A 38 mm conduit with all the leads for four motors ends at a robot's elbow. Something has to hold its end there and present the user's air and signal outlets. The datum is the elbow axis in the arm's middle plane: x forward, y left, z up.

- Fixing: a milled pad at z = 327, from x = 123 to 163 and y = 0 to 45, with four M5 threads at x = 131 and 156, y = 10 and 35.
- The conduit arrives from the right (−y) at x = 56, z = 292. Its M40 gland has a lock nut 46 mm across flats.
- Air union and signal socket both have M14 threads, and face up.
- The leads fan out below and behind.
- Below is a motor mount with its top at z = 245. To the left a motor fills the space beyond y = 74, up to z = 323.
- From x = 105 forward, a belt case and the heads of its screws fill the space beyond y = 56, up to z = 338. Ahead of the milled pad, a bar's pad of the same height begins at x = 169.
- Allow for a snagged conduit pulling with 100 N.

Make 200 a year.

The pad is well ahead of the conduit's end, so the bracket reaches back from it as a cantilever. I cut it from 4 mm S235 and bend it twice.

The top plate lies on the pad and runs back to the conduit. At the pad's edge it is 52 mm wide. A pull of 100 N, 67 mm behind that edge, gives 6,700 / (52 × 16 / 6) = 48 MPa, which leaves room for rougher handling.

A flange on the right side turns down and holds the gland at the height where the conduit arrives. It is 56 mm wide, because the lock nut measures 53 mm over its corners. It ends at z = 264, 19 mm above the motor mount.

The rear edge is bent down by a shorter flange, which stiffens the plate's free end. The leads pass below it. Two 14.5 mm holes in the top take the air union and the signal socket, 27 mm apart. The plate stops at y = 72, clear of the motor. Ahead of x = 102 it stops at y = 50, clear of the belt case.

The part in CadQuery (millimetres):

```python
"""Cable bracket."""

import cadquery as cq

SCREW_CLEAR = 5.5
BRACKET_Z = 327
BRACKET_SCREWS = [(x, y) for x in (131, 156) for y in (10, 35)]

UNION_THREAD, GLAND_THREAD = 14, 40
BRACKET_THICK, BRACKET_REAR, BRACKET_SIDE, BRACKET_GLAND, BRACKET_UNIONS = 4, 25, -2, (56, 292), [(43, 30), (43, 57)]
BRACKET_TOP, BRACKET_DROP = BRACKET_Z + BRACKET_THICK, BRACKET_Z - BRACKET_THICK

# Top plate
plate = (
    cq.Workplane("XY", origin=(0, 0, BRACKET_Z))
    .polyline([(BRACKET_REAR, 72), (102, 72), (102, 50), (165, 50), (165, BRACKET_SIDE), (BRACKET_REAR, BRACKET_SIDE)])
    .close()
    .extrude(BRACKET_THICK)
    .edges("|Z and >X").fillet(4)
    .edges(cq.selectors.NearestToPointSelector((102, 72, BRACKET_Z + BRACKET_THICK / 2))).fillet(4)
    .edges(cq.selectors.NearestToPointSelector((102, 50, BRACKET_Z + BRACKET_THICK / 2))).fillet(3)
    .faces(">Z").workplane(origin=(0, 0, BRACKET_TOP))
    .pushPoints(BRACKET_SCREWS).hole(SCREW_CLEAR)
    .faces(">Z").workplane(origin=(0, 0, BRACKET_TOP))
    .pushPoints(BRACKET_UNIONS).hole(UNION_THREAD + 0.5)
)

# Side flange with the gland hole, bent on an inside radius of one thickness
side_bend = (
    cq.Workplane("XZ", origin=(0, BRACKET_SIDE, 0))
    .polyline([(BRACKET_REAR + 3, BRACKET_Z), (84, BRACKET_Z), (84, BRACKET_TOP), (BRACKET_REAR + 3, BRACKET_TOP)])
    .close()
    .revolve(90, (BRACKET_REAR + 3, BRACKET_DROP), (84, BRACKET_DROP))
)
side_y = BRACKET_SIDE - 2 * BRACKET_THICK
side_flange = (
    cq.Workplane("XY")
    .box(56, BRACKET_THICK, 59, centered=False)
    .translate((BRACKET_REAR + 3, side_y, BRACKET_DROP - 59))
    .edges("|Y and >X and <Z").fillet(20)
    .edges("|Y and <X and <Z").fillet(4)
    .faces("<Y").workplane(origin=(BRACKET_GLAND[0], side_y, BRACKET_GLAND[1]))
    .hole(GLAND_THREAD + 0.5)
)

# Rear flange
rear_bend = (
    cq.Workplane("YZ", origin=(BRACKET_REAR, 0, 0))
    .polyline([(2, BRACKET_Z), (72, BRACKET_Z), (72, BRACKET_TOP), (2, BRACKET_TOP)])
    .close()
    .revolve(90, (72, BRACKET_DROP), (2, BRACKET_DROP))
)
rear_flange = (
    cq.Workplane("XY")
    .box(BRACKET_THICK, 68 - BRACKET_SIDE, 33, centered=False)
    .translate((BRACKET_REAR - 2 * BRACKET_THICK, 2, BRACKET_DROP - 33))
)

result = plate.union(side_bend).union(side_flange).union(rear_bend).union(rear_flange)
```
